The driven axle of a rail carriage slides in from one side, through two bushes and the parts between them. All positions are from its middle.

- Drive wheels: 12 mm bores, centred at ±80, outer faces at ±84, hubs cross-drilled 4 mm at ±70.
- Bushes: 12.03 mm bore, from 55.4 to 64.4 on each side.
- A worm wheel runs free on it from -5.6 to +12.4 and must be held there endways. An upright worm drives its teeth, which lie at -1.6 on a 40 mm pitch circle.
- A sliding clutch dog is driven by a 4 mm cross pin at -26.3. Its spring, 15.5 mm across, pushes back with 30 N and needs a seat at -53.3.

The wheel at -80 carries up to 400 N, the other 245 N. Torque is 2.3 N m at under 3 rpm. We build 3,000 a year.

Because everything threads over it, the axle can have no shoulder. It is one plain diameter, 11.98 mm, and 168 mm long, ending flush with the wheels.

End stops are therefore snap-on clips in three grooves, 10 mm across and 1.3 mm wide. One seats the dog's spring, and two hold the worm wheel with about 0.1 mm of play at each side. Three parallel 4 mm reamed holes take the pins of the wheels and the dog.

The heavier wheel's 400 N acts 20 mm outside the middle of its bush, which gives 8 N m. At the dog's cross hole about 7.2 N m remain. The worm pushes on its wheel with 2.3 N m / 20 mm = 115 N, downwards in one direction of travel, and this adds 2.0 N m at the hole. The hole cuts the section modulus to 73 mm³, so the stress is about 126 MPa. It reverses with each turn, so I choose C45 rather than free-cutting steel.

It is turned half by half against the tailstock, since it is slender, then cross-drilled in a jig and blackened.

The part in CadQuery (millimetres):

```python
"""Axle."""

from math import atan2, cos, degrees, radians
import cadquery as cq

MODULE = 1
GAUGE = 160
AXLE_D = 12
WHEEL_PIN = 10
MOTOR_Y = 19
CONE_SMALL = 11
CONE_LARGE = 45
CONE_LENGTH = 48
ROLLER_D = 22
CONE_ANGLE, CONE_MEAN = degrees(atan2(CONE_LARGE - CONE_SMALL, 2 * CONE_LENGTH)), (CONE_SMALL + CONE_LARGE) / 2
CONTACT_Y = cos(radians(CONE_ANGLE)) * ROLLER_D / 2  # the motor, cone and roller sizes serve here only to place the worm wheel, at LAY_Y
WORM_Y = MOTOR_Y - CONE_MEAN - 2 * CONTACT_Y
WORM_PITCH_D = 16
WHEEL_TEETH = 40
WHEEL_FACE = 8
WORM_CENTRES = (WORM_PITCH_D + WHEEL_TEETH * MODULE) / 2 + 0.1
LAY_Y = WORM_Y + WORM_CENTRES
FACE_RECESS = 3.5
FACE_MESH = 2.8
WHEEL_TIPS = -WHEEL_FACE / 2 - FACE_RECESS
DOG_LENGTH = 41
DOG_POCKET = 15
DOG_CROSS_PIN = 20
DOG_FACE = LAY_Y + WHEEL_TIPS + FACE_MESH
CLIP_12, GROOVE_12 = 1.2, 1.3  # DIN 6799 size 10
DOG_SPRING = dict(wire=1.2, outer=15.5, active_coils=5, free_length=36, fitted_length=21)  # 22 to 30 N
DOG_SEAT = DOG_FACE - DOG_LENGTH + DOG_POCKET - DOG_SPRING["fitted_length"]
AXLE_CLIPS = (DOG_SEAT - CLIP_12, LAY_Y - WHEEL_FACE / 2 - 0.1 - CLIP_12, LAY_Y + 14.1)
AXLE_HOLES = [(0, y) for y in (WHEEL_PIN - GAUGE / 2, DOG_FACE - DOG_CROSS_PIN, GAUGE / 2 - WHEEL_PIN)]

axle = (
    cq.Workplane("XY")
    .circle((AXLE_D - 0.02) / 2)
    .extrude(GAUGE / 2 + 4, both=True)
    .faces("<Z or >Z")
    .edges()
    .chamfer(0.5)
)

# clip grooves
for y in AXLE_CLIPS:
    groove = cq.Workplane("XY", origin=(0, 0, y - 0.05)).circle(AXLE_D).circle(10 / 2).extrude(GROOVE_12)
    axle = axle.cut(groove)

# reamed cross holes
pins = cq.Workplane("XZ").pushPoints(AXLE_HOLES).circle(4 / 2).extrude(AXLE_D, both=True)

result = axle.cut(pins)
```
